- The leg tube of a toy figure, between a hip socket above and a ball foot below. Both push in and latch, and come out by hand at 10 to 35 N.
- Both plugs are 6.9 mm round and taper 0.5° a side toward the nose. The last 3.5 mm has three flats 2.7 mm from the axis, and the fourth side a sprung barb 0.45 mm high and 2.6 mm wide.
- Socket: acetal, enters 14 mm and seats on a 9.5 mm shoulder. Barb 4.9 to 6.7 mm inside the mouth. It should latch in two positions, a quarter turn apart.
- Foot: ABS, enters 10.5 mm and seats on the front of its flats. Barb 1.4 to 3.8 mm inside the mouth. The ball's centre stays 11 mm outside.
- Sideways load at the foot ball: 4 N, beyond which the hip lets go.
- Length at most 30 mm. Silver colour that can't rub off.
- 300,000 a year.

The two plugs take 14 and 10.5 mm, so a 25 mm tube holds both with 0.5 mm between their noses. It is 9.5 mm across, flush with the socket's shoulder, and the 7.0 mm bore leaves a wall of 1.25 mm. At the upper mouth 4 N on the foot gives 4 × 36 = 144 N mm, or 2.4 MPa on the full ring, which ABS carries easily.

It is injection moulded with the silver pigment in the resin. Two core pins meet inside and form the bore, which is straight for 4.3 mm at the upper mouth and 0.5 mm at the lower, and from there narrows inward by 0.5° a side.

Flats in the bore carry twist and let a plug home only with its barb at a window. The upper end has two windows a quarter turn apart, so flats remain on only two sides there. The lower flats start 7 mm in, and the foot seats on them. Its window is 4 mm long; the upper ones are 2.6 mm.

The part in CadQuery (millimetres):

```python
"""Strut. A tube with a port at each end."""

import math
import cadquery as cq

TUBE_D = 9.5
EDGE_R = 0.5
PLUG_D, PLUG_L, BORE_D = 6.9, 14, 7
BORE_DRAFT, DRAWN_L = 0.5, 6.5  # bore and plug taper alike, from so far before the key
LEAD_IN, SHOULDER_GAP = 0.3, 0.3
TONGUE_TIP = 4.9
KEY_AT, KEY_L = 2.7, 3.5  # three flats on the nose carry the twist, and let it in only with the barb at a window
WINDOW_L, WINDOW_W = 4, 3.2
CATCH_L = 2.6  # the shorter window of the other ports
STRUT_L = 25
FOOT_CUT = 3.5  # the foot's port is shorter by this at its mouth, so that the plug's root is the foot's neck
FOOT_WINDOW = 30  # round the strut, from the mould's pull
STEM_WINDOWS = (180, 270)  # two latch positions for the socket
FIT = BORE_D - PLUG_D
KEY_FROM = PLUG_L - KEY_L
FLIP = cq.Location((0, 0, 0), (1, 0, 0), 180)


def tan(degrees):
    return math.tan(math.radians(degrees))


def port(depth, latches=(0,)):
    """The room of a port: the plug's bore with its lead-in, and from that depth on the key for its nose."""
    r, start, end = BORE_D / 2, depth - DRAWN_L, depth + KEY_L + SHOULDER_GAP / 2
    room = (
        cq.Workplane("XZ")
        .polyline([
            (0, 0),
            (r + LEAD_IN, 0),
            (r, LEAD_IN),
            (r, start),
            (r - (end - start) * tan(BORE_DRAFT), end),
            (0, end),
        ])
        .close()
        .revolve(360, (0, 0, 0), (0, 1, 0))
        .rotate((0, 0, 0), (0, 0, 1), 180)
    )
    # a flat on each of the four sides that has no latch
    flat = cq.Workplane("XY", origin=(KEY_AT + FIT / 2, 0, depth)).box(
        BORE_D, BORE_D, PLUG_L, centered=(False, True, False)
    )
    for side in sorted({0, 90, 180, 270} - set(latches)):
        room = room.cut(flat.rotate((0, 0, 0), (0, 0, 1), side))
    return room.val()


def window(reach=TUBE_D, askew=0, at=TONGUE_TIP, length=CATCH_L):
    """The latch window of a port. Where it lies askew to the mould's pull, one wall follows the pull."""
    side = WINDOW_W / 2
    edge = math.sqrt(BORE_D**2 / 4 - side**2)
    flared = [(edge, -side), (reach, -side - (reach - edge) * tan(askew))] if askew else [(reach, -side)]
    return (
        cq.Workplane("XY", origin=(0, 0, at))
        .polyline([(side, -side), *flared, (reach, side), (side, side)])
        .close()
        .extrude(length)
        .val()
    )


FOOT_PORT = cq.Location((0, 0, -STRUT_L), (0, 0, 1), FOOT_WINDOW)
STEM_PORTS = [cq.Location((0, 0, 0), (0, 0, 1), turn) * FLIP for turn in STEM_WINDOWS]


def strut_rooms():
    """The foot's plug seats on the key in its port, the socket's on its shoulder."""
    latches = [(STEM_WINDOWS[0] - turn) % 360 for turn in STEM_WINDOWS]
    lower = port(KEY_FROM - FOOT_CUT).moved(FOOT_PORT)
    return [lower, port(KEY_FROM + SHOULDER_GAP, latches).moved(STEM_PORTS[0])]


strut = (
    cq.Workplane("XY")
    .circle(TUBE_D / 2)
    .extrude(-STRUT_L)
    .edges("%CIRCLE")
    .fillet(EDGE_R)
)
for room in strut_rooms():
    strut = strut.cut(room)
strut = strut.cut(
    window(askew=FOOT_WINDOW, at=TONGUE_TIP - FOOT_CUT, length=WINDOW_L).moved(FOOT_PORT)
)
for place in STEM_PORTS:
    strut = strut.cut(window().moved(place))

result = strut
```
